This is the floor of a tall 100 kg patrol robot that people may push, so weight is welcome here. From the middle of the plan, with y to the back, its underside is 135 mm above the ground and a skirt leaves it a radius of 330 mm. Tyres of 200 by 54 mm turn at x ±246, y −68, 100 mm above the ground; drives hang below on M8 screws at x ±173, y −114 and −22, with 6 mm dowels at y −98 and −38, and their motors' 16 mm sockets rise through the floor at x ±58 and ±86, y −68; a caster takes M8 screws on 80 by 60 mm round y 238; posts take M8 at (±160, −200) and (±190, 150); and a 22 kg battery, three skids, a scanner with a 70 mm neck at y −245, loudspeakers at (±228, 85), a 120 mm intake fan at (−80, −143), two M12 cable glands at (±50, −22) and small units screw on, at 60 robots a year, where hands can reach the edges.

Since weight is welcome, I use 12.7 mm mild steel: a disc of 318 mm radius that comes to about 27 kg after its openings. The thickness also gives M8 threads more than one and a half diameters, so caster, battery runners and small units need no nuts.

The plate is laser cut, drilled, tapped and powder coated. The holes for threads and dowels are drilled, because 3.3 mm for M4 is a quarter of the thickness, too fine for the laser, and they are plugged while the coat goes on. At its underside a tyre is 2√(100² − 35²) = 187 mm long, so each well is 196 by 64 mm, with 4 mm free at the ends and 5 at the sides. Toward the front each well opens to the rim.

For the drives, the front dowel hole is reamed to 6.03 mm and locates; the rear one is 6.2 mm and only sets the angle, so the two do not fight. Under the fan I leave nine rows of 6 mm slots, 12 mm from middle to middle, instead of one round hole, to keep fingers out. The blades turn about 17 mm above the underside, and ISO 13857 asks for 10 mm behind a slot of this width. Five rows of 10 mm slots would need 80 mm, and would give the air no more room. The rim and the larger openings are chamfered 0.5 mm on both faces, for the hands that reach under.

CAD program (build123d, mm):

```python
"""Base plate. It is built with its underside at z = 0; the heights in the constants count from the ground, 135 mm lower."""

import math
from functools import cache
from build123d import *

SKIN = [(340, 160), (337, 360), (330, 530), (317, 700), (304, 820), (288, 930), (266, 1037), (250, 1095), (228, 1150), (196, 1205), (160, 1246), (88, 1285), (0, 1300)]
SKIRT = [(318, 85), (326, 92), (331, 103), (335, 122), (338, 152), (341, 195)]
WALL, THIN_WALL = 4, 3
SEAM = 1
SKIRT_TOP = 179
GLOBE_Z = 1022
GLOBE_FLAT = 134
CEILING = GLOBE_Z + GLOBE_FLAT + SEAM
SOUND_PORT = (-95, -58)
AIR_AT = (-100, 66)


def both(bearing, z):
    return [(bearing, z), (-bearing, z)]


def four(bearing, z):
    return both(bearing, z) + both(180 - bearing, z)


SKIRT_SONAR_Z = 157
FLOOR_EYES = both(20, SKIRT_SONAR_Z)
BASE_Z, BASE_T, BASE_R = 135, 12.7, 318
BASE_TOP = BASE_Z + BASE_T
EDGE_BREAK, CORNER_R = 0.5, 2  # on the base plate and the drive plates, which a hand meets under the skirt
DECK_T = 6.35
LOWER_Z, UPPER_Z, TOP_Z = 507, 680, CEILING + THIN_WALL + SEAM
LOWER_TOP, UPPER_TOP, TOP_TOP = LOWER_Z + DECK_T, UPPER_Z + DECK_T, TOP_Z + DECK_T
POST_HOLE = 8.5
LOWER_POSTS = [(-160, -200), (160, -200), (-190, 150), (190, 150)]
SHEET_T, BEND_R = 1.9, 2
BRACKET_T = 3.04
BRACKET_W = 20
BRACKET_END = 9
BRACKET_EDGE = 7
BRACKETS = {
    "Foot bracket": (BASE_TOP, 1, 38, four(39, 206) + four(49, 206), 44),
    "Belly bracket": (LOWER_Z, -1, 86, both(23, 421), 60),
    "Side bracket": (LOWER_Z, -1, 42, four(46, 472), 32),
    "Waist bracket": (LOWER_TOP, 1, 28, four(69, 547) + both(134, 547), 32),
    "Chest bracket": (UPPER_TOP, 1, 28, four(69, 721), 32),
    "Skirt bracket": (BASE_TOP, 1, 28, four(12, 169) + four(31, 169) + four(76, 169), 32),
}
CRANKED = ("Belly bracket", "Foot bracket")  # these brackets have a second bend
BATTERY_W = 320
BATTERY_L = 260
BATTERY_Y = 125
TRAY_FOOT = 28
TRAY_LEDGE = 28
TRAY_SCREW_PITCH = 160
STRAP_W = 40
STRAP_FOOT = 35
STRAP_PITCH = 210
NOSE_SKID = [(-200, BASE_Z), (-200, 69), (-300, 69), (-300, 46), (-190, 27), (-120, 90), (-120, BASE_Z)]
TAIL_SKID = [(112, BASE_Z), (112, 100), (172, 22), (210, 22), (194, 100), (194, BASE_Z)]
TAIL_SKID_X = 240
SKIDS = {"Nose skid": (NOSE_SKID, [0], (-185, -135)), "Tail skid": (TAIL_SKID, [-TAIL_SKID_X, TAIL_SKID_X], (127, 159))}  # outline, x of each copy, y of its screws
SKID_SCREWS = [(x, y) for _, xs, ys in SKIDS.values() for x in xs for y in ys]
SWITCH_PANEL_Y = 298
SWITCH_PANEL_W = 100
SWITCH_PANEL_FOOT = 35
TRACK = 492
TYRE_D = 200
TYRE_W = 54
AXLE_Y = -68
CASTER_Y = 238
CASTER_HOLES = (80, 60)
PLATE_S = 165
MOTOR_SOCKETS = (58, 86)
PLATE_T = 16
PLATE_SCREW_X, PLATE_DOWEL_X = 46, 30
DOWEL_SLIDE = 6.03
DOWEL_FREE = 6.2
BELT_CENTRES = 86.2
BRIDGE_W = 84
BRIDGE_FOOT = 22
BOXES = {
    "Motor driver": (104, 76, 34, LOWER_TOP, 1, [(-80, -172), (80, -172)]),
    "Converter 12V": (74, 60, 32, LOWER_TOP, 1, [(-160, 25)]),
    "Converter 5V": (60, 46, 24, LOWER_TOP, 1, [(160, 30)]),
    "Amplifier": (60, 46, 24, LOWER_TOP, 1, [(-160, -45)]),
    "Inertial unit": (40, 36, 20, LOWER_TOP, 1, [(-160, -100)]),
    "Slope sensor": (40, 36, 24, LOWER_TOP, 1, [(195, 95)]),
    "Sonar hub": (180, 50, 24, LOWER_Z, -1, [(0, -165)]),
    "Computer": (150, 180, 54, LOWER_TOP, 1, [(0, 12, 180)]),
    "Router": (84, 74, 28, UPPER_TOP, 1, [(-180, 0)]),
    "Air module": (70, 44, 30, TOP_TOP, 1, [(*AIR_AT, 180)]),
    "Antenna": (46, 46, 18, TOP_TOP, 1, [(-166, -32, 90), (166, -32, 90)]),
    "Microphone": (30, 24, 14, TOP_TOP, 1, [SOUND_PORT]),
    "Laser scanner": (80, 80, 36, BASE_TOP, 1, [(0, -245)]),
    "Release battery": (100, 70, 36, BASE_TOP, 1, [(85, -145)]),
    "Speaker": (62, 62, 32, BASE_TOP, 1, [(-228, 85), (228, 85)]),
}
EAR_L, EAR_T = 12, 3
SCANNER_D = 70
FLOOR_NOSE = 35
FLOOR_DIP, FLOOR_SET_BACK, FLOOR_REAR_AT, FLOOR_REAR_R = 15, 6, 148, 186  # the floor sensors look at spots on the ground 800 ahead of the axle, 280 behind the caster's swivel, and outside the tyres' tracks
FLOOR_BRACKET_W, FLOOR_BRACKET_FOOT = 32, 26
FAN_BORE = 114
FAN_HOLES = 105
BASE_FAN = (-80, -143)
DECK_FAN = (160, -65)
GRILLE_W, GRILLE_PITCH, GRILLE_ROWS = 6, 12, 9  # narrow enough to keep fingers from the intake fan; the air leaves round the base plate's rim
RAIL_L = 290
RAIL_Y = 172
MINUS_X = -52
BONDING_SCREW = (MINUS_X, 232)


@cache
def meridian(skirt=False):
    if skirt:
        return Edge.make_spline([Vector(*p) for p in SKIRT])
    return Edge.make_spline([Vector(*p) for p in SKIN], tangents=[Vector(-0.01, 1), Vector(-1, 0)])


def crossing(value, low=0.0, high=1.0):
    """Where a value that is negative at low and positive at high passes zero."""
    for _ in range(30):
        middle = (low + high) / 2
        low, high = (middle, high) if value(middle) < 0 else (low, middle)
    return high


@cache
def skin_at(z):
    """The skin's radius at a height, and how far it leans inward there."""
    curve = meridian(z < SKIRT_TOP)
    t = crossing(lambda t: (curve @ t).Y - z)
    return (curve @ t).X, math.degrees(math.asin(-(curve % t).X))


def on_skin(bearing, z, depth=0.0):
    """A place at a depth under the skin, with its z axis pointing out."""
    radius, lean = skin_at(z)
    return Rot(0, 0, bearing) * Pos(0, -radius, z) * Rot(90 - lean, 0, 0) * Pos(0, 0, -depth)


def inside_skin(bearing, z, width):
    """Where something flat of that width seats on the hollow inside of a shell."""
    radius, lean = skin_at(z)
    return on_skin(bearing, z, WALL + width**2 / (8 * (radius / math.cos(math.radians(lean)) - WALL)))


def grid(x, y, centre=(0, 0)):
    return [(centre[0] + s * x / 2, centre[1] + t * y / 2) for t in ((-1, 1) if y else (0,)) for s in ((-1, 1) if x else (0,))]


def stand(x, y, face, way=1):
    """A place on a level face, standing or hanging."""
    return Pos(x, y, face) * Rot(0 if way > 0 else 180, 0, 0)


def bracket_seat(name, bearing, z):
    return inside_skin(bearing, z, BRACKET_W if name in CRANKED else BRACKETS[name][4])


def bracket_places(name):
    face, way, _, spots, _ = BRACKETS[name]
    return [Rot(0, 0, bearing - 90) * stand(-bracket_seat(name, 0, z).position.Y, 0, face, way) for bearing, z in spots]


def bracket_holes(name):
    _, _, reach, _, foot = BRACKETS[name]
    return grid(0, foot - 2 * BRACKET_EDGE, (-reach, 0))


def box_holes(name):
    length, width = BOXES[name][:2]
    return grid(length + EAR_L, width - 20 if width > 70 else 0)


def box_places(name):
    face, way, spots = BOXES[name][3:]
    return [Pos(x, y) * Rot(0, 0, sum(turn)) * stand(0, 0, face, way) for x, y, *turn in spots]


RAIL_HOLES = grid(RAIL_L - 20, 0)
RAIL_SCREWS = [(x, RAIL_Y) for x, _ in RAIL_HOLES]
BRACKET_SCREWS = [place * Pos(*hole, BRACKET_T) for name in BRACKETS for place in bracket_places(name) for hole in bracket_holes(name)]
BRIDGE, MOTOR_MOUNT = (Pos(x, 0, TOP_TOP) * Rot(0, 0, -90) for x in (0, BELT_CENTRES))
BRIDGE_HOLES = grid(BRIDGE_W + BRIDGE_FOOT + 8, 0)
MOUNT_SCREWS = [MOTOR_MOUNT * Pos(*hole, SHEET_T) for hole in BRIDGE_HOLES]
FLOOR_SEAT = Vector(skin_at(SKIRT_SONAR_Z)[0], SKIRT_SONAR_Z - BASE_TOP) - Vector(FLOOR_SET_BACK + FLOOR_NOSE, 0).rotate(Axis.Z, -FLOOR_DIP)
FLOOR_FRONT_R = FLOOR_SEAT.X - FLOOR_SEAT.Y * math.tan(math.radians(FLOOR_DIP))
FLOOR_FRONT = [Rot(0, 0, bearing - 90) * stand(FLOOR_FRONT_R, 0, BASE_TOP) for bearing, _ in FLOOR_EYES]
FLOOR_REAR = [Rot(0, 0, bearing + 90) * stand(-FLOOR_REAR_R, 0, z, -1) for bearing, z in both(FLOOR_REAR_AT, BASE_Z)]
FLOOR_HOLES = grid(0, FLOOR_BRACKET_W - 2 * BRACKET_EDGE, (BRACKET_EDGE - FLOOR_BRACKET_FOOT, 0))
SWITCH_PANEL = Rot(0, 0, 90) * stand(SWITCH_PANEL_Y, 0, LOWER_Z, -1)
SWITCH_PANEL_HOLES = grid(0, SWITCH_PANEL_W - 2 * BRACKET_EDGE, (BRACKET_END - SWITCH_PANEL_FOOT, 0))
SWITCH_PANEL_SCREWS = [SWITCH_PANEL * Pos(*hole, BRACKET_T) for hole in SWITCH_PANEL_HOLES]
DECK_SCREWS = [
    *[place * Pos(*hole, EAR_T) for name in BOXES for place in box_places(name) for hole in box_holes(name)],
    *[BRIDGE * Pos(*hole, SHEET_T) for hole in BRIDGE_HOLES],
    *[place * Pos(*hole, SHEET_T) for place in FLOOR_FRONT + FLOOR_REAR for hole in FLOOR_HOLES],
]
TRAYS = [Pos(0, BATTERY_Y, BASE_TOP) * Rot(0, 0, turn) * Pos(BATTERY_W / 2 + BEND_R + SHEET_T, 0) for turn in (0, 180)]
STRAPS = [Pos(x, BATTERY_Y, BASE_TOP) * Rot(0, 0, turn) * Pos(-BATTERY_L / 2, 0) for turn in (90, -90) for x, _ in grid(STRAP_PITCH, 0)]
TRAY_HOLES, STRAP_HOLES = grid(0, TRAY_SCREW_PITCH, (10 - TRAY_LEDGE - TRAY_FOOT, 0)), grid(0, STRAP_W / 2, (10 - STRAP_FOOT, 0))
TRAY_SCREWS = [place * Pos(*hole, SHEET_T) for place in TRAYS for hole in TRAY_HOLES]
STRAP_SCREWS = [place * Pos(*hole, BRACKET_T) for place in STRAPS for hole in STRAP_HOLES]
DRIVE_SCREWS = grid(2 * PLATE_S + PLATE_T, 2 * PLATE_SCREW_X, (0, AXLE_Y))
DRIVE_DOWELS = grid(2 * PLATE_S + PLATE_T, 2 * PLATE_DOWEL_X, (0, AXLE_Y))
CASTER_SCREWS = grid(*CASTER_HOLES, (0, CASTER_Y))
GLANDS = grid(100, 0, (0, -22))


def plan(places, z):
    """Where those places lie that are near a height."""
    return [(p.position.X, p.position.Y) for p in places if abs(p.position.Z - z) < 20]


def deck_screws(z):
    return plan(BRACKET_SCREWS + DECK_SCREWS, z)


TAPS = {
    "Base plate": {4: deck_screws(BASE_Z) + grid(FAN_HOLES, FAN_HOLES, BASE_FAN), 6: plan(TRAY_SCREWS + STRAP_SCREWS, BASE_Z), 8: CASTER_SCREWS, 12: GLANDS},
    "Lower deck": {4: deck_screws(LOWER_Z) + grid(FAN_HOLES, FAN_HOLES, DECK_FAN) + RAIL_SCREWS + [BONDING_SCREW] + plan(SWITCH_PANEL_SCREWS, LOWER_Z)},
    "Upper deck": {4: deck_screws(UPPER_Z)},
    "Top deck": {4: deck_screws(TOP_Z) + plan(MOUNT_SCREWS, TOP_Z)},
}
BASE_HOLES = {POST_HOLE: LOWER_POSTS, 9: DRIVE_SCREWS + SKID_SCREWS, DOWEL_FREE: DRIVE_DOWELS[2:]}


def circles(*sizes):
    """A sketch of holes from pairs of a diameter and its places."""
    with BuildSketch() as holes:
        for d, spots in sizes:
            with Locations(*spots):
                Circle(d / 2)
    return holes.sketch


def base_blank():
    well_w, well_l = TYRE_W + 10, TYRE_D - 4
    with BuildPart() as plate:
        with BuildSketch() as outline:
            Circle(BASE_R)
            with Locations(*grid(TRACK, 0, (0, AXLE_Y))):
                RectangleRounded(well_w, well_l, 8, mode=Mode.SUBTRACT)
            with Locations(*grid(TRACK + well_w + 20, 0, (0, AXLE_Y - well_l / 2))):
                Rectangle(well_w, 70, align=(Align.CENTER, Align.MIN), mode=Mode.SUBTRACT)
            fillet(outline.vertices().filter_by(lambda v: abs(v.X) > TRACK / 2 and v.Y < AXLE_Y), CORNER_R)
            with Locations(*grid(sum(MOTOR_SOCKETS), 0, (0, AXLE_Y))):
                SlotCenterToCenter(MOTOR_SOCKETS[1] - MOTOR_SOCKETS[0], 26, mode=Mode.SUBTRACT)
            for row in GridLocations(0, GRILLE_PITCH, 1, GRILLE_ROWS):
                with Locations(Pos(*BASE_FAN) * row):
                    SlotOverall(round(2 * math.sqrt((FAN_BORE / 2) ** 2 - row.position.Y**2)), GRILLE_W, mode=Mode.SUBTRACT)
            add(circles((50, BOXES["Speaker"][5]), (SCANNER_D + 2, BOXES["Laser scanner"][5]), (DOWEL_SLIDE, DRIVE_DOWELS[:2]), *BASE_HOLES.items(), *TAPS["Base plate"].items()), mode=Mode.SUBTRACT)
        extrude(amount=BASE_T)
    return plate.part


def cut_outlines(face):
    """The rim and the openings of a plate's face, without its screw holes."""
    return [wire for wire in face.wires() if wire.bounding_box().size.X > 2 * BASE_T]


def rounds(part, radius, z):
    """The circular edge of that radius at that height."""
    return [e for e in part.edges().filter_by(GeomType.CIRCLE) if abs(e.radius - radius) < 1e-3 and abs(e.arc_center.Z - z) < 1e-3]


with BuildPart() as plate:
    add(base_blank())
    chamfer([edge for face in plate.faces().filter_by(Plane.XY) for wire in cut_outlines(face) for edge in wire.edges()], EDGE_BREAK)
    chamfer([mouth for thread in TAPS["Base plate"] for mouth in rounds(plate, thread / 2, 0)], EDGE_BREAK)

result = plate.part
```
